Each channel of a 12-channel pipette has its own cylinder with a cone for the disposable tip. That makes 48,000 a year. Heights are from the cone's end.

- Tip: mouth 5.20 mm, narrowing 0.07 mm per mm, to sit at 7 mm with 0.04 mm of press. 10 N pushes it on, and up to 60 N acts on an end cone when users rock the head. An ejector plate with 6.1 mm holes surrounds the cone from about 8.6 to 11.5 mm.
- Piston: 5.05 mm, enters from above and comes down to 15 mm.
- Seal: 5 x 1 mm O-ring between 35 and 36 mm, squeezed 10 to 13%.
- Retainer: 7.18 mm nose pressed in from the top down to the seal; its 8.6 mm flange rests at 37.6 mm.
- Chassis: supports the cylinder from below at 33 mm and over the retainer. Its two halves also clamp the barrel, from 25 to 26.4 mm and from 31.4 to 33 mm, in a bore that widens from 6.89 mm at 25 mm to 7.06 mm at 33 mm, 0.04 mm under the barrel.
- Neighbouring cylinders stand 9 mm away.

It meets vapour, splashes and steam at 121 °C.

The seal and the tip both need accurate round faces, in a part that fits a 9 mm pitch and is wanted 48,000 times a year. Injection moulding in PEEK suits that: it is stiff, and bears steam and splashes. One cavity forms the whole outside, so no parting line crosses the cone where the tip seals.

The cone starts at 4.75 mm and widens with the tip's own taper. At 7 mm it is 5.24 mm, the wanted 0.04 mm over the mouth.

The gland is 6.82 mm, held to ±0.02 mm. Round a 5.05 mm piston it leaves 0.885 mm for a 1 mm cord, 11.5% squeeze. A short taper above leads the O-ring in.

Below the seal the bore runs from 5.64 down to 5.26 mm. That is the core's draft, and it leaves the centred piston at least 0.1 mm a side. The barrel's wall is about 0.7 mm. The flange is 8.6 mm at most, which leaves 0.4 mm to the next one.

CAD program (FreeCAD, mm):

```python
"""Cylinder."""

import FreeCAD as App
import Part
from FreeCAD import Vector

CONE_D = 4.75
CONE_TAPER = 0.07
SHOULDER_X, GLAND_X, GLAND_L, GLAND_D = 33, 35, 1, 6.82  # the gland, ±0.02, squeezes the seal 11.5% and holds it at both ends
BARREL = [(14.5, 3.35), (SHOULDER_X, 3.55)]
MOUTH_X = 37.6
MOUTH_D = 8.6
MOUTH_BORE = 7.1


def turned(*outline):
    """Revolves an outline of (x, radius) about the X axis."""
    points = [Vector(x, r, 0) for x, r in outline]
    section = Part.Face(Part.makePolygon(points + points[:1]))
    return section.revolve(Vector(0, 0, 0), Vector(1, 0, 0), 360)


def cone(x):
    return (x, (CONE_D + CONE_TAPER * x) / 2)


cylinder = turned(
    (0, 0.85), (0, 2.1), cone(0.4), cone(12.5), *BARREL, (SHOULDER_X, MOUTH_D / 2 - 0.05), (MOUTH_X, MOUTH_D / 2), (MOUTH_X, MOUTH_BORE / 2),
    (GLAND_X + GLAND_L + 0.2, MOUTH_BORE / 2), (GLAND_X + GLAND_L - 0.15, GLAND_D / 2), (GLAND_X, GLAND_D / 2), (GLAND_X, 2.82), (15, 2.63), (13, 1.5))

result = cylinder
Part.show(result)
```
